This is the front housing of a robot's wrist. It joins the last motor and reducer to the wrist's body and keeps coolant out.

Datum: the reducer's seat; forward is positive.

- Body: 78 mm round, front face at -3, with a 62 mm seat 16 mm deep and four M3 threads on a 70 mm circle at 0°, 90°, 180° and 270°.
- Motor behind: face at -11, pilot 30 mm, two M4 screws on a 46 mm circle at 45° and 225°.
- Reducer in front: 62 mm round, 23.5 long, ten M3 screws on a 56 mm circle, the first at 18°. It is filled with grease, and a 47 x 1 mm O-ring in its rear face seals on the seat.
- Shaft seal 40 x 62 x 6, from 27 to 33.
- The tool's face turns at 40 and must stand clear.
- An M4 earth screw at the rear; a 4 mm gauge key enters the front rim at 135°.
- Loads: 16 N m about the axis; about 20 N m bending in an emergency stop.
- IP65; 300 a year.

All the fits are round and share one axis, so I turn the nose from 6061-T6 with every bore in one chucking. Then it is drilled, tapped and painted, on the outside only: the fits, the joint faces and the earth screw's seat stay bare.

A 61.96 mm spigot, 8 mm long, centres it in the body. The outside is 78 mm, flush with the body. The 62 mm front bore takes reducer and seal alike and ends at 33, level with the seal.

An 11 mm floor separates reducer and motor, with a 30 mm hole for the motor's pilot. The motor and earth threads are blind, 7.6 mm deep, so grease can't leak through them. The reducer's M3 threads go right through, but they lie outside its O-ring, and thread locker seals their screws.

The wall is 8 mm, which lets four long M3 screws run inside it from the front. Their heads sink 3.5 mm into 6 mm counterbores, with 1 mm of wall on each side. At about 2.5 kN each, friction holds 4 x 2,500 x 0.15 x 0.035 = 52 N m against the 16. Liquid gasket round the spigot and on the motor's face keeps coolant out and grease in; even if it halved the friction, 26 N m would hold. A notch in the rim takes the gauge key.

CAD program (FreeCAD, mm):

```python
"""Wrist nose."""

import math
import FreeCAD as App
import Part
from FreeCAD import Vector

PLAY = 0.04
PITCH = {4: 0.7}
CLEARANCE = {3: 3.4}
HEAD = {3: 5.5}
TAP_RUN_OUT = 3  # pitches drilled under a blind thread
ZERO_KEY, ZERO_NOTCH = 4, 2.5  # the gauge key's width, and how deep its notch cuts in from the rim
NOSE_D = 78
NOSE_FOOT = 42
NOSE_FRONT = 78
WRIST_BORE, NOSE_CIRCLE = 62, 70
MOTOR_PILOT, MOTOR_CIRCLE, MOTOR_SCREWS = 30, 46, 2
REDUCER_BODY = 62
REDUCER_CIRCLE, REDUCER_SCREWS = 56, 10
FIXED = 45
CAP = 11  # the adapter or bearing cap on the fixed face


def polar(r, degrees):
    return (r * math.cos(math.radians(degrees)), r * math.sin(math.radians(degrees)))


def ring(circle, count, phase=None):
    """A bolt circle; without a phase it straddles the first axis."""
    return [polar(circle / 2, (180 / count if phase is None else phase) + 360 * k / count) for k in range(count)]


def spin(profile):
    """Revolves (radius, height) points about Z."""
    points = [Vector(r, 0, z) for r, z in profile]
    face = Part.Face(Part.makePolygon(points + points[:1]))
    return face.revolve(Vector(0, 0, 0), Vector(0, 0, 1), 360)


def drill(size, start, depth, spots):
    return [Part.makeCylinder(size / 2, depth, Vector(x, y, start)) for x, y in spots]


def tap(size, start, depth, spots):
    """Blind threads that go up from start, with the drill's run-out and tip."""
    r = size / 2
    core = round(size - PITCH[size], 1) / 2
    floor = depth + TAP_RUN_OUT * PITCH[size]
    tip = floor + core * math.tan(math.radians(20))
    hole = spin([(0, 0), (r, 0), (r, depth), (core, depth), (core, floor), (0, tip)])
    return [hole.translated(Vector(x, y, start)) for x, y in spots]


def notch(level, depth, root, length, angle):
    """A round-ended notch, open at the rim."""
    r = ZERO_KEY / 2
    inner, outer = root + r, root + r + length
    z = level - depth
    a, b = Vector(outer, -r, z), Vector(inner, -r, z)
    c, d = Vector(inner, r, z), Vector(outer, r, z)
    outline = Part.Wire([
        Part.LineSegment(a, b).toShape(),
        Part.Arc(b, Vector(root, 0, z), c).toShape(),
        Part.LineSegment(c, d).toShape(),
        Part.LineSegment(d, a).toShape(),
    ])
    slot = Part.Face(outline).extrude(Vector(0, 0, depth))
    return slot.rotated(Vector(0, 0, 0), Vector(0, 0, 1), angle)


NOSE_SCREWS = ring(NOSE_CIRCLE, 4, phase=0)
NOSE_TOP, NOSE_GRIP = NOSE_FRONT - FIXED, 32.5
NOSE_EARTH_AT = (-25.5, 0)

# The half section, with a lead-in on every outer corner
edge = 0.3
foot = NOSE_FOOT - FIXED
spigot_r = (WRIST_BORE - PLAY) / 2
nose_r = NOSE_D / 2
body_r = REDUCER_BODY / 2
pilot_r = MOTOR_PILOT / 2
WRIST_NOSE = [
    (spigot_r - edge, -CAP), (spigot_r, -CAP + edge),
    (spigot_r, foot),
    (nose_r - edge, foot), (nose_r, foot + edge),
    (nose_r, NOSE_TOP - edge), (nose_r - edge, NOSE_TOP),
    (body_r + edge, NOSE_TOP), (body_r, NOSE_TOP - edge),
    (body_r, 0),
    (pilot_r + edge, 0), (pilot_r, -edge),
    (pilot_r, -CAP + edge), (pilot_r + edge, -CAP),
]

head_depth = NOSE_FRONT - NOSE_FOOT - NOSE_GRIP
WRIST_NOSE_CUTS = [
    *drill(HEAD[3] + 0.5, NOSE_TOP - head_depth, head_depth, NOSE_SCREWS),
    *drill(CLEARANCE[3], foot, NOSE_GRIP, NOSE_SCREWS),
    *drill(3, -CAP, CAP, ring(REDUCER_CIRCLE, REDUCER_SCREWS)),
    *tap(4, -CAP, 7.6, [*ring(MOTOR_CIRCLE, MOTOR_SCREWS, phase=45), NOSE_EARTH_AT]),
    notch(NOSE_TOP, ZERO_KEY, NOSE_D / 2 - ZERO_NOTCH, 3, 135),
]

result = spin(WRIST_NOSE)
for cutter in WRIST_NOSE_CUTS:
    result = result.cut(cutter)
result = result.removeSplitter()
Part.show(result)
```
